Above the work of a welding machine, a ram's guide sleeves move up and down behind the operator's view. An upper screen already covers part of them; this piece carries the screen further down and to the right.

Sideways from the ram's axis, heights from the upper screen's lower edge:
- Upper screen: a flat steel front, 3 mm thick, from 69 mm left to 63 mm right. This piece joins its front face.
- A brace ends in a flat lip in the same plane, from 60 to 175 mm right and from 108 to 78 mm below the edge. This piece joins it too.
- The right-hand sleeve reaches 97 mm to the right and comes down to 90 mm below the edge. The left-hand one does the same on its side.
- Torch adjusters further left than 70 mm must stay within reach.
- Knocks from hands and parts; spatter.
- 12 a year.

One bent sheet covers the area and ties the upper screen to the brace. I use 1.5 mm DC01, laser cut and folded twice, and weld it to both.

The front runs from 70 mm left of the ram's axis, which leaves the adjusters beyond it free, to 183 mm right, past the end of the brace's lip. It laps the upper screen by 50 mm, which gives room for welds, and reaches 122 mm below that screen's edge. That is 32 mm lower than the sleeve ever comes, and it hides the brace. The outer 27 mm of the left-hand sleeve stay in view, because the adjusters need that side open.

A flat sheet this size would drum and have a sharp lower edge near the operator's hands. A 20 mm flange turned back along the bottom stiffens it and leaves a rounded edge. The right side turns back by 60 mm, which stiffens that edge and narrows the view from the side. The left edge stays flat, beside the adjusters. Left as cut, it would be sharp just where hands pass, so it is deburred and rounded by 0.5 mm on both faces before painting, and so is the end of the lower flange that continues it.

The part in CadQuery (millimetres):

```python
"""Torch shroud.

x runs to the right from the ram's axis, y up from the shroud's own lower edge, which lies 122 below the upper screen's,
and z towards the operator from the face that is welded on. SHROUD_Z holds heights above the floor.
"""

import math

import cadquery as cq

UP = (0, 0, 1)
SHEET = 1.5
SHROUD_X, SHROUD_Z, SHROUD_D = (-70, 183), (1438, 1610), 60
EDGE_ROUND = 0.5  # on the left edge, where hands pass


def flange(start, end, height, t=SHEET):
    """A square bend on the edge from start to end of a sheet that lies on z = 0, to the left of that edge; height is taken outside."""
    start, end = cq.Vector(*start), cq.Vector(*end)
    along = (end - start).normalized()
    plane = cq.Plane(origin=start + cq.Vector(0, 0, t), xDir=along.cross(cq.Vector(*UP)), normal=along * -1)
    c = math.sqrt(0.5)
    return (
        cq.Workplane(plane)
        .moveTo(0, 0)
        .threePointArc((2 * t * c, 2 * t * (c - 1)), (2 * t, -2 * t))
        .lineTo(2 * t, -height)
        .lineTo(t, -height)
        .lineTo(t, -2 * t)
        .threePointArc((t * c, t * (c - 2)), (0, -t))
        .close()
        .extrude(-(end - start).Length)
    )


right, low, high = SHROUD_X[1] - 2 * SHEET, 2 * SHEET, SHROUD_Z[1] - SHROUD_Z[0]
result = (
    cq.Workplane("XY")
    .moveTo(SHROUD_X[0], low)
    .rect(right - SHROUD_X[0], high - low, centered=False)
    .extrude(SHEET)
    .union(flange((SHROUD_X[0], low), (right, low), 20))
    .union(flange((right, low), (right, high), SHROUD_D))
    .faces("<X")
    .edges("|Y")
    .edges(">>Z or >>Z[-2]")  # on the back and front faces
    .fillet(EDGE_ROUND)  # runs on round the bend and along the lower flange's end
)
```
